- Turns a welding table from a gearmotor set beside the spindle.
- Pinion: 22 teeth, module 2, 20 degree pressure angle, 120 mm from the table's axis. Its teeth span 16 to 38 mm above the cradle's deck.
- Spindle: seat 80 mm across, below a flange whose underside is 37 mm above the deck. The flange has three 9 mm holes on a 102 mm circle for M8 screws put in from above, which reach 17 mm below it.
- Below: fixed screw heads end 14 mm above the deck. Inside them the collar of the spindle's housing, 106 mm across, ends 15 mm above the deck.
- Around: a guard with an inside radius of 102 mm.
- Motion: about 5 rpm when the pinion turns at 22.5, both ways.
- Load: 35 N m in use; at most 20 N m on the pinion's shaft.
- Greased, under a guard. Yearly need: 300.

The centre distance settles the teeth: 2 x 120 / 2 - 22 = 98, for a ratio of 4.45 and 5.05 rpm. The tip diameter is 200 mm, which leaves 2 mm to the guard.

At 20 mm wide, the gear spans 17 to 37 mm above the deck. It clears the screw heads by 3 mm and the housing's collar by 2 mm, and the pinion overlaps it by 1 mm on each side, so small height errors lose no contact. In use the tooth force is 35 / 0.098 = 357 N. With the gearmotor at its full 20 N m it is 909 N, which bends the teeth with about 50 MPa. C45 carries that without hardening.

The blank is a plain turned ring, bored 80 mm, with 1 mm chamfers at the bore to clear the spindle's corner. With no hub in the way, the hob runs straight through. Three M8 threads go right through the ring and need no nuts.

The part in CadQuery (millimetres):

```python
"""Table gear; z = 0 is its underside, 17 mm above the deck."""

from math import acos, cos, degrees, pi, radians, sin, tan
import cadquery as cq


def polar(r, angle):
    return r * cos(radians(angle)), r * sin(radians(angle))


def bolt_circle(d, count, start=0):
    return [polar(d / 2, start + i * 360 / count) for i in range(count)]


MODULE, PRESSURE, BACKLASH = 2, 20, 0.1
GEAR_TEETH = 98
GEAR_W = 20
GEAR_BORE = 80
GEAR_SCREWS = bolt_circle(102, 3, 60)


def gear_section(teeth, pitch_r):
    """Involute teeth, the first on +x."""
    base, root, tip = pitch_r * cos(radians(PRESSURE)), pitch_r - 1.25 * MODULE, pitch_r + MODULE

    def involute(r):
        angle = acos(min(1, base / r))
        return tan(angle) - angle

    def half(r):
        return degrees(pi / 2 / teeth - BACKLASH / 2 / pitch_r + involute(pitch_r) - involute(r))

    section = cq.Workplane("XY").moveTo(*polar(root, -half(root)))
    for i in range(teeth):
        at = i * 360 / teeth
        section = (
            section
            .threePointArc(polar(pitch_r, at - half(pitch_r)), polar(tip, at - half(tip)))
            .threePointArc(polar(tip, at), polar(tip, at + half(tip)))
            .threePointArc(polar(pitch_r, at + half(pitch_r)), polar(root, at + half(root)))
            .threePointArc(polar(root, at + 180 / teeth), polar(root, at + 360 / teeth - half(root)))
        )
    return section.close()


gear = (
    gear_section(GEAR_TEETH, MODULE * GEAR_TEETH / 2)
    .extrude(GEAR_W)
    .faces(">Z").workplane(origin=(0, 0, 0))
    .hole(GEAR_BORE)
)
gear = gear.edges("%CIRCLE").filter(lambda e: e.IsClosed()).chamfer(1)
gear = (
    gear.faces(">Z").workplane(origin=(0, 0, 0))
    .pushPoints(GEAR_SCREWS)
    .hole(8)
)

result = gear
```
